Inside a steel switch box, this part carries the left-hand feet of two insulating bases on the box's side wall. Measured from the wall's inner face and up from the lowest screw, three M5 screws enter from the front, all 36 mm from the wall, at heights 0, 169 and 217 mm; the feet rest on a plane 36 mm ahead of the rear wall. Between the lower two screws an insulated neutral terminal, 18 to 42 mm from the wall and 16 to 157 mm up, must pass through from the front at assembly. Its live metal is 20 mm wide, centred 30 mm from the wall, and needs 12.7 mm of air to earthed metal. Pushing a fuse home puts up to 50 N on one screw. The room is dry, and 2,000 are needed a year.

Three seats in one plane and a wall beside them suggest an angle. At 2,000 a year I laser-cut and bend it from 2.5 mm DC01, which spot welds well to the case. The seat flange is 44 mm wide, and its 6.4 mm holes take M5 clinch nuts, so the screws go in from the front alone.

A bay from 15 to 159 mm above the lowest screw lets the neutral terminal through. It cuts away the flange and the whole bend but leaves a 19 mm strip of the wall flange, so the ledge stays one piece and its seats keep their spacing. The live metal then has 17.5 mm to the strip.

The lowest seat is the weakest, a tab 25 mm wide. With 50 N at 33.5 mm, the stress is 1,675/(25 × 2.5²/6) = 64 MPa, well under the yield of DC01.

The model, in build123d:

```python
"""Left ledge. z = 0 is its lower end, 10 below the lowest screw; x runs from the wall's inner face, y back from the plane of the feet.
LEDGE_Z, LEDGE_BAY and BASE_SCREWS count from the box's own origin, 118 from that wall and 131 below the lowest screw."""

from build123d import *

SKIN = 1.5
BRACKET_T = 2.5
CLINCH_D = 6.4
BOX_W = 239
INNER_X = BOX_W / 2 - SKIN
LEDGE_Z = 121
LEDGE_L = 237
LEDGE_W = 44
LEDGE_BAY = (146, 290)
ROTOR_Z = 340
LINE_CLIP = -37
FUSE_SPAN = 172
LOAD_Z = ROTOR_Z + LINE_CLIP - FUSE_SPAN
EAR_X = 82
SWITCH_EARS = [(x, y) for x in (-EAR_X, EAR_X) for y in (-40, 8)]
FUSE_EARS = [(-EAR_X, 0), (EAR_X, 0)]
BASE_SCREWS = [(x, ROTOR_Z + y) for x, y in SWITCH_EARS] + [(x, LOAD_Z + y) for x, y in FUSE_EARS]
FRAME_SCREWS = [(106, 248), (106, 284)]
CUT = Mode.SUBTRACT


def strip(points, t, r=None):
    """The section of a bent strip, from its centre line."""
    with BuildSketch() as section:
        with BuildLine():
            FilletPolyline(*points, radius=(r or t) + t / 2)
        trace(line_width=t)
    add(section.sketch)


def outline(points, r=0, mode=Mode.ADD):
    with BuildSketch() as shape:
        Polygon(*points, align=None)
        if r:
            fillet(shape.vertices(), r)
    add(shape.sketch, mode=mode)


def patch(x0, y0, x1, y1, r=0, mode=Mode.ADD):
    outline([(x0, y0), (x1, y0), (x1, y1), (x0, y1)], r, mode)


def circles(d, points, mode=Mode.ADD):
    with Locations(*points):
        Circle(d / 2, mode=mode)


def ledge(side):
    m = BRACKET_T / 2
    with BuildPart() as p:
        with BuildSketch():
            strip([(-side * LEDGE_W, m), (-side * m, m), (-side * m, -24)], BRACKET_T)
        extrude(amount=LEDGE_L)
        with BuildSketch(Plane.XZ):
            circles(CLINCH_D, [(x - side * INNER_X, z - LEDGE_Z) for x, z in BASE_SCREWS + FRAME_SCREWS if x * side > 0])
        extrude(amount=-BRACKET_T, mode=CUT)
    return p.part


with BuildPart() as p:
    add(ledge(-1))
    with BuildSketch(Plane.YZ.shift_origin((0, 0, -LEDGE_Z))):  # a bay for the neutral terminal
        patch(-2 * BRACKET_T, LEDGE_BAY[0], BRACKET_T, LEDGE_BAY[1])
    extrude(amount=LEDGE_W, mode=CUT)

result = p.part
```
